A robot's shoulder joint needs a mechanical end stop that gives way in a crash, before the cast arm that holds it does.

Requirements:
- Hole in the arm: 20 mm H7, 40 mm deep, ductile iron.
- The part stands 30 mm out of the hole, inside a polyurethane sleeve of 20 mm bore and 30 mm length.
- The fixed lug touches only the outermost 12 mm.
- Drive and weight together press with 26 kN sideways; the part may not fold under that.
- It has to start folding below 40 kN and must not snap.
- The arm swings it through every position, so it must not work loose.
- A bent one is replaced on site, pulled from the open end.
- One per robot, 400 a year.

The two loads leave a window from 26 to 40 kN. With the lug on the last 12 mm, the lever from the arm's face is 24 mm. An 18 mm neck has a plastic moment of 18³/6 × 750 MPa ≈ 0.73 kN m and folds from about 30 kN. A 16 mm neck would fold at 21 kN, less than the 26 it has to bear.

The neck ends 17.2 mm above the face, just short of the lug, which begins at 18 mm, so nothing props it while it bends. Its R3 fillets avoid a sharp notch, and the lower one lies inside the hole, so the full 18 mm section sits at the face where the moment is greatest.

The pin is turned from 42CrMo4 bought quenched and tempered, which is tough enough to fold. But 750 MPa is only the least yield of such bar, and at 988 MPa the pin would not fold until 40 kN. The bar must therefore be ordered with a certified yield of 750 to 950 MPa, which puts the fold between 30 and 38 kN. It is 70 mm long and ground to 20.03 mm for a press fit. An M8 thread, 12 mm deep, takes a puller.

The model, in FreeCAD:

```python
"""Stop pin. z = 0 is its inner end, in the hole; the arm's face lies at z = 40, and the open end at z = 70."""

import math
import FreeCAD as App
import Part
from FreeCAD import Vector

X, Z = Vector(1, 0, 0), Vector(0, 0, 1)

buffer_height = 30
stop_pin_d = 20
stop_pin_depth = 40
j2_pin_neck = 18
stop_neck_length = 18
stop_neck_fillet = 3


def spun(edges):
    """The closed profile in the XZ plane revolved about Z."""
    return Part.Face(Part.Wire(edges)).revolve(Vector(0, 0, 0), Z, 360)


stop_pin_length, stop_pin_seat = stop_pin_depth + buffer_height, stop_pin_d + 0.03  # p6 in its H7 hole
pin = Part.makeCylinder(stop_pin_seat / 2, stop_pin_length)
pin = pin.makeChamfer(1.5, [e for e in pin.Edges if isinstance(e.Curve, Part.Circle)])

stop_pin_groove = (stop_pin_depth - stop_neck_fillet, stop_pin_depth + stop_neck_length)  # from, to: the neck's lower fillet lies inside the hole
neck = j2_pin_neck

z0, z1 = stop_pin_groove
r = stop_neck_fillet
low = Vector(neck / 2 + r, 0, z0 + r)
high = Vector(neck / 2 + r, 0, z1 - r)
diagonal = r * math.sqrt(0.5)
outer_low, outer_high = Vector(stop_pin_d, 0, z0), Vector(stop_pin_d, 0, z1)
groove = spun([
    Part.LineSegment(outer_low, outer_high).toShape(),
    Part.LineSegment(outer_high, high + Z * r).toShape(),
    Part.Arc(high + Z * r, high + Vector(-diagonal, 0, diagonal), high - X * r).toShape(),
    Part.LineSegment(high - X * r, low - X * r).toShape(),
    Part.Arc(low - X * r, low + Vector(-diagonal, 0, -diagonal), low - Z * r).toShape(),
    Part.LineSegment(low - Z * r, outer_low).toShape(),
])

# thread that draws it out: M8, 12 deep
thread_d, thread_depth, pitch, drill = 8, 12, 1.25, 6.8
drilled = thread_depth + 3 * pitch  # How deep the drill's full diameter goes.
tip = drill / 2 * math.tan(math.radians(20))
hole_profile = [
    (0, 0.5),
    (thread_d / 2, 0.5),
    (thread_d / 2, -thread_depth),
    (drill / 2, -thread_depth),
    (drill / 2, -drilled),
    (0, -drilled - tip),
    (0, 0.5),
]
hole = spun(Part.makePolygon([Vector(u, 0, stop_pin_length + v) for u, v in hole_profile]).Edges)

result = pin.cut(groove).cut(hole)
Part.show(result)
```
